This part closes a food delivery box and carries its code lock. The datum is the middle of the inner face, with x towards the free edge and y along the hinge edge.

- Outline: 166 mm in x, 308 mm in y.
- Tray walls stand on the inner face. Dowels of 6 mm enter 7 mm deep at (±51.15, ±96) and (±32, ±135).
- Hinge screws, 3.5 mm, enter 8.2 mm deep at (-76.8, 147), (-76.8, 131) and (-76.8, -147).
- Two 3 mm pegs, 12 mm long, stand 4.5 mm out of the inner face at (-36.78, -87.54) and (-8.84, -87.54).
- A keypad is stuck to the outer face. Its film tail, 20 mm wide and centred on y = -82, wraps round the hinge edge on a radius of 6 mm and may stand no more than 2 mm outside that edge within the panel's thickness.
- Load: 8 N away from the inner face, through the wall near (51, 98).
- Mass: 400 g at most.
- Use: under a porch roof. 20 a year.

The panel must hold screws and dowels from one side and keep its outer face whole, within 400 g. Softwood plywood 12 mm thick weighs about 0.34 kg at 550 kg/m³.

The deepest holes are the 2.4 mm screw pilots. At 8.3 mm deep they leave 3.7 mm of wood. The dowel holes are 8 mm deep, 1 mm more than the dowels need, which leaves room for glue. The peg holes are 7.5 mm deep, so a 12 mm peg pushed to the bottom stands out by the right 4.5 mm.

A square outer corner would push the film tail further out, so the hinge edge has a 6 × 6 mm bevel at 45° there. It keeps its full depth over 22 mm, 2 mm more than the tail's width. A tapered cutter, 24 mm across at the outer face, reaches it from beside the edge. The router can therefore drill, bevel and cut out the panel with the inner face up throughout.

CAD program (CadQuery, mm):

```python
"""Lid panel, inner face up. The origin is the middle of the outer face, so the brief's datum lies at z = 12."""

import cadquery as cq

PANEL_W = 166
PANEL_L = 308
PLY = 12  # walls and panel come from one sheet
PANEL_CORNER = 1
TRAY_W = 114.3
TRAY_L = 282
LONG_WALL_X = (TRAY_W - PLY) / 2
END_WALL_Y = (TRAY_L - PLY) / 2
DOWEL_D = 6
PANEL_DOWEL_DEPTH = 8
LONG_DOWEL_PITCH = 192
END_DOWEL_PITCH = 64
DOWEL_PLACES = [(sx * LONG_WALL_X, sy * LONG_DOWEL_PITCH / 2) for sx in (-1, 1) for sy in (-1, 1)]
DOWEL_PLACES += [(sx * END_DOWEL_PITCH / 2, sy * END_WALL_Y) for sy in (-1, 1) for sx in (-1, 1)]
KEYPAD_Y = -82
TAIL_W = 20
TAIL_RELIEF = 6  # bevel in the panel's outer edge, in which the tail bends and is not pinched when the lid opens
TAIL_RELIEF_L = TAIL_W + 2
RELIEF_CUTTER_D = 24  # on the outer face
HINGE_KNUCKLE_D = 3.2
HINGE_HOLE_X = 8
HINGE_HOLE_PITCH = 16
HINGE_GAP = 0.2  # between a knuckle and the other leaf
HINGE_ROOT = HINGE_KNUCKLE_D / 2 + HINGE_GAP  # from the pin to the leaf's root, which is set flush with the panel's edge
HINGE_Y = 139
HINGE_X = -PANEL_W / 2 - HINGE_ROOT
PILOT_D = 2.4
PILOT_DEPTH = 8.3
SCREW_PLACES = [(HINGE_X + HINGE_HOLE_X, s * HINGE_Y + t * HINGE_HOLE_PITCH / 2) for s, t in ((1, 1), (1, -1), (-1, -1))]
BOARD_HOLES = [(13.97, 2.54), (15.24, 50.8), (66.04, 7.62), (66.04, 35.56)]
BOARD_AT = (-44.4, -21.5)
PEG_D = 3
PEG_IN_PANEL = 7.5
PEG_PLACES = [(BOARD_AT[0] + y, BOARD_AT[1] - x) for x, y in BOARD_HOLES[2:]]

panel = (
    cq.Workplane("XY")
    .box(PANEL_W, PANEL_L, PLY, centered=(True, True, False))
    .edges("|Z")
    .fillet(PANEL_CORNER)
    .faces(">Z")
    .workplane(origin=(0, 0, 0))
    .pushPoints(DOWEL_PLACES)
    .hole(DOWEL_D, PANEL_DOWEL_DEPTH)
    .pushPoints(SCREW_PLACES)
    .hole(PILOT_D, PILOT_DEPTH)
    .pushPoints(PEG_PLACES)
    .hole(PEG_D, PEG_IN_PANEL)
)

tail_relief = (
    cq.Workplane("XY")
    .center(TAIL_RELIEF - (PANEL_W + RELIEF_CUTTER_D) / 2, KEYPAD_Y)
    .slot2D(TAIL_RELIEF_L + RELIEF_CUTTER_D, RELIEF_CUTTER_D, 90)
    .extrude(TAIL_RELIEF + 1, taper=45)
)

result = panel.cut(tail_relief)
```
